Job: the base of the non-turning head of a vacuum glass lifter. It joins the hub, four pivot lugs and a rotation lock. Datum: the hub axis, x right, y up.

- Hub: spigot 72 mm across and 10 mm long.
- Pivot lugs: 10 mm plates square to the disc, centred at x = ±43 and ±69. Each has a foot 70 mm long and 6 mm deep, centred at y = 70.
- Two links swing between the lugs, at x = ±50 to ±62. They land on the disc at y = 28 to 60, so its face there must stay clear.
- Rotation lock: M24 x 1.5, 120 mm from the axis at -40 degrees.
- Covers turn round it, with a bore of 153 mm radius.
- It passes on 7.85 kN and a tilt moment of 1.31 kN m.
- 200 a year, outdoors.

Everything here is a hole in a flat plate, so 10 mm S355 is laser-cut and welded.

The lugs stand in slots of 10.3 x 70.3 mm. Their feet go in 6 mm, which leaves 4 mm behind them for a plug weld ground flush. The slots place the lugs without a fixture for each, and the weld lies at the back, away from the faces on which the links land.

The diameter is 296 mm, 5 mm inside the covers' bore all round. It leaves 19 mm of plate outside the furthest slot corner and 16 mm outside the lock's hole. Between the nearest slot and the hub's hole 15 mm remain.

The centre hole is 72.3 mm, an easy fit on the spigot before welding. The lock's thread is placed from the hub once the carrier is welded, so that heat cannot shift its radius.

The model, in build123d:

```python
"""Carrier disc."""

import math
from build123d import *

PLATE = 10  # thickness of the disc and of the pivot lugs
WELD_PLAY = 0.3
DISC_D = 296
INDEX_R, INDEX_ANGLE = 120, -40
HUB_D = 76
HUB_SPIGOT = 72
PIVOT_Y = 70
CHEEK_X, FORK_GAP, LINK_T = HUB_D / 2, 2, 12
LINK_X = CHEEK_X + PLATE + FORK_GAP
EAR_X = LINK_X + LINK_T + FORK_GAP
TENON_L = 70
LOCK_M = 24


def polar(radius, angle):
    return radius * math.cos(math.radians(angle)), radius * math.sin(math.radians(angle))


with BuildPart() as disc:
    with BuildSketch():
        Circle(DISC_D / 2)
        Circle((HUB_SPIGOT + WELD_PLAY) / 2, mode=Mode.SUBTRACT)
        with Locations(polar(INDEX_R, INDEX_ANGLE)):
            Circle(LOCK_M / 2, mode=Mode.SUBTRACT)
        with Locations(*[(side * (x + PLATE / 2), PIVOT_Y) for x in (CHEEK_X, EAR_X) for side in (1, -1)]):
            Rectangle(PLATE + WELD_PLAY, TENON_L + WELD_PLAY, mode=Mode.SUBTRACT)
    extrude(amount=PLATE)

result = disc.part
```
